- Covers the tubes in a centrifuge rotor that turns at 14,800 rpm. Users put it on and pull it off with one hand, at about 4 N, and should see the tubes through it.
- Datum, in mm: radius r from the axis, height z above the bench.
- Rotor: a ledge at z 121.5, from r 53.5 out to a wall at r 60 that rises to z 124.5.
- Spindle: ends in a 5 mm ball, centred at z 132, on a 3.6 mm stem. Under the stem is a 6 mm thread, which tapers to it from z 122.3 to 123.5. It turns with the rotor and is the only thing to hold on to.
- Below: a nut up to z 122 within r 13; tube caps up to z 124 between r 30 and 55, and taller screw caps up to z 129 near r 50.
- Above: fixed parts from z 136.
- Spinning air must not lift it.
- It need not seal.
- Autoclaved at 121 °C; 4,000 a year.

Steam at 121 °C rules out most clear plastics: it softens acrylic and slowly breaks down polycarbonate. PSU stands it, and polished mould halves keep it clear.

Two fingers in the middle snap over the ball. Their throat is 0.48 mm smaller in radius than the ball, and more sharply curved, so the fingers' corners touch first. Passing it bends each by 0.59 mm. A finger's section is curved too, which puts its inner corners 0.87 mm from the neutral line at the root; they stretch by about 3 × 0.87 × 0.59 / 6.8² = 3.3 %. At rest they still press under the ball and pull the lid onto its ledge. The floor dips to z 122.6 in the middle to give the fingers that 6.8 mm of length. A ring round them, 21 mm across, is the grip.

Further out the roof rises to z 129.5 inside, over the screw caps. It is 1.6 mm thick.

Six 4 mm holes at radius 54 mm vent the space below near its rim. The spinning air then leaves a lower pressure further in, which sucks the lid down.

The skirt has 0.3 mm of play in the rotor. As a free ring it would grow by 59.7 × 10.6 MPa / 2,500 MPa = 0.25 mm at full speed.

The part in CadQuery (millimetres):

```python
"""Rotor lid. A clear cover; two fingers inside its knob snap under the spindle's ball."""

import cadquery as cq

BALL_Z = 132
BALL_D = 5
LEDGE = 121.5
REBATE_R = 60
NUT_TOP = 122


def turned(*points):
    """A solid of revolution about z from (radius, height) corners."""
    return cq.Workplane("XZ").polyline(points).close().revolve(360, (0, 0, 0), (0, 1, 0))


CAP_R, CAP_T, CAP_FLOOR, CAP_ROOF = REBATE_R - 0.3, 1.6, NUT_TOP + 0.6, 129.5  # clears screw caps and hinges that point outward
FINGER_W, THROAT = 2.8, (BALL_D / 2 - 0.48, BALL_Z - 1.05)  # the fingers press under the ball and hold the cover on its ledge
CAP_VENTS, CAP_VENT_D, CAP_VENT_R = 6, 4, 54
CAP_EDGE = (CAP_R, LEDGE + 0.5)  # chamfered below, clear of the rebate's corner
CAP_UNDER = (CAP_EDGE, (CAP_R - 0.5, LEDGE), (CAP_R - CAP_T, LEDGE), (CAP_R - 0.1 - CAP_T, CAP_ROOF - 1.4), (CAP_R - 3.2, CAP_ROOF), (34.3, CAP_ROOF), (24.3, CAP_FLOOR), (3.4, CAP_FLOOR), THROAT)


def cover_vents():
    """Holes in the cover's roof: vented at the rim, the spinning air sucks it down instead of lifting it."""
    return (
        cq.Workplane("XY", origin=(0, 0, CAP_ROOF))
        .polarArray(CAP_VENT_R, 30, 360, CAP_VENTS)
        .circle(CAP_VENT_D / 2)
        .extrude(2 * CAP_T, taper=2)
    )


floor, roof = CAP_FLOOR + CAP_T, CAP_ROOF + CAP_T
cover = turned(*CAP_UNDER, (2.6, BALL_Z - 0.4), (3.5, BALL_Z - 0.4), (4.4, floor), (9, floor), (9.2, 135), (10.4, 135), (10.6, floor),
               (24, floor), (34, roof), (CAP_R - 2.6, roof), (CAP_R - 0.1, roof - 2.4))

fingers = cq.Workplane("XY", origin=(0, 0, floor)).rect(11, FINGER_W).extrude(8, taper=1)
around_fingers = cq.Workplane("XY", origin=(0, 0, floor)).circle(5).extrude(8).cut(fingers)

result = cover.cut(around_fingers).cut(cover_vents())
```
